An inline solar fuse holder has to show its ratings and its warning not to open it under load.

- Seat: the waist of a polycarbonate barrel, 18.1 across and plain for 13.05 either side of mid-length. Beyond that, cones rise to 20 mm collars.
- It must be readable from any side and must not stand above the collars, where hands and frames rub.
- Outdoors, wet, -40 to +70 °C air, with a warm fuse inside.
- Fitted last, after the electrical test.
- 200,000 a year.

A wrap-round strip gives the text the whole circumference. It is 24 mm wide, which leaves 1.05 mm at each edge before the cones. Rolled on half a degree askew, the strip runs 0.5 mm sideways over its 56 mm length. A strip 25.5 mm wide, with only 0.3 mm at each edge, would then climb a cone and crease.

The strip covers 352° of the waist. The 8° left open is a gap of about 1.3 mm, which keeps the ends from overlapping and leaving a raised edge to pick at. A waist moulded 0.1 mm under size takes up 0.3 mm of it, and a steel-rule die can cut the strip 0.25 mm too long besides, which still leaves 0.7 mm. A gap of 0.3 mm would close.

Polyester film stands the wet and the heat. In the sun the plain film turns brittle and its print fades, so it is a UV-stabilised outdoor grade, with the print under a clear UV-blocking layer. At 0.1 mm with that layer, on 0.02 mm of its own adhesive, it brings the waist to 18.3 mm, well below the collars. It is cut flat on a steel-rule die and rolled on.

CAD program (CadQuery, mm):

```python
"""Label."""

import cadquery as cq

waist_d = 18.1
label_l = 24  # centred on the waist
label_t, label_glue, label_wrap = 0.1, 0.02, 352  # UV-stabilised film with its clear layer; the seam lies at the back

label = (
    cq.Workplane("YZ")
    .center((waist_d + label_t) / 2 + label_glue, 0)
    .rect(label_t, label_l)
    .revolve(
        label_wrap,
        (-(waist_d + label_t) / 2 - label_glue, 0, 0),
        (-(waist_d + label_t) / 2 - label_glue, 1, 0),
    )
    .rotate((0, 0, 0), (0, 0, 1), 180 - label_wrap / 2)
)

result = label
```
